Two bought folding blades hang on this yoke at the tail of a drone. The datum is its front face, on the shaft's axis.

- It sits on an 8 mm stem and is clamped between two flat faces of 16 mm diameter, 10 mm apart.
- The blades turn on 3 mm bolts, square to the shaft, 21 mm each side of the axis and 6 mm behind the datum. The bolts have 12.5 mm of plain shank under the head, then thread for a lock nut.
- Each blade's root is 8 mm wide, with a flat 4 mm ahead of the bolt's centre and a heel 4 mm from it.
- Spin swings the blades out; they must stop within 3° ahead of square. Folded, they must reach 85° aft and stop there. The roots are moulded, with 0.8 mm chamfers along the edges of both sides.
- At 10,000 rpm each blade pulls outward with 600 N. Motor torque is 0.64 N m.
- Rain and grit. 400 a year.

The blade roots can serve as their own stops if the yoke gives them the right faces, so no extra stop pieces are needed.

It is a bar of 7075-T6, 52 × 13 × 10 mm, with a fork milled in each end. Each fork is 8.2 mm wide for the 8 mm root, which leaves cheeks of 2.4 mm. At the bolt holes the two cheeks have 2 × 2.4 × 6.9 = 33 mm² of metal, so 600 N is 18 MPa.

The fork's floor is 1.8 mm thick and lies 0.2 mm under the root's flat. The flat meets the floor's outer edge 5 mm from the bolt, so the blade stops 2.3° ahead of square. The fork's inner end, 4.1 mm from the bolt, stops the heel when the blade is folded.

A milling cutter leaves round corners, here of 1.6 mm radius, which the root's 0.8 mm chamfers would just touch. The corners therefore run on 0.7 mm past the fork's end, and the root swings clear of them. A root with sharp corners would still foul them by 0.1 mm.

The bolt holes are 3.1 mm, drilled in a jig so that both blades sit alike. The yoke is anodised against rain.

The part in CadQuery (millimetres):

```python
"""Propeller yoke. The floor of each fork stops its blade when open, the fork's end when folded.
z = 0 is the datum, and z runs aft; the bolts run along y."""

import cadquery as cq

SIDES = (1, -1)
HUB_D = 8
YOKE_Y = 612
YOKE, PIN_R, PIN_Y, ROOT = (52, 13, 10), 21, 618, 8  # blade root 8 wide on a 3 mm pin
FORK_PLAY, FORK_RELIEF = 0.2, 0.7  # room beside and under the moulded root; the fork's round corners run on past its end, clear of the root
FORK_W, FORK_R, FORK_FLOOR, FORK_END = ROOT + FORK_PLAY, 1.6, PIN_Y - ROOT / 2 - FORK_PLAY - YOKE_Y, PIN_R - ROOT / 2 - 0.1

yoke = (
    cq.Workplane("XY")
    .box(*YOKE, centered=(True, True, False))
    .edges("|Z")
    .fillet(1.5)
    .faces(">Z")
    .workplane()
    .hole(HUB_D + 0.1)
)

fork_x = FORK_END + YOKE[0] / 2
level = cq.Workplane("XY", origin=(0, 0, FORK_FLOOR))
forks = (
    level.pushPoints([(s * fork_x, 0) for s in SIDES])
    .rect(YOKE[0], FORK_W - 2 * FORK_R)
    .extrude(YOKE[2])
)
corners = (
    level.pushPoints([(s * (fork_x - FORK_RELIEF), t * (FORK_W / 2 - FORK_R)) for s in SIDES for t in SIDES])
    .slot2D(YOKE[0], 2 * FORK_R)
    .extrude(YOKE[2])
)
pins = (
    cq.Workplane("XZ")
    .pushPoints([(s * PIN_R, PIN_Y - YOKE_Y) for s in SIDES])
    .circle(3.1 / 2)
    .extrude(YOKE[1], both=True)
)

result = yoke.cut(forks).cut(corners).cut(pins)
```
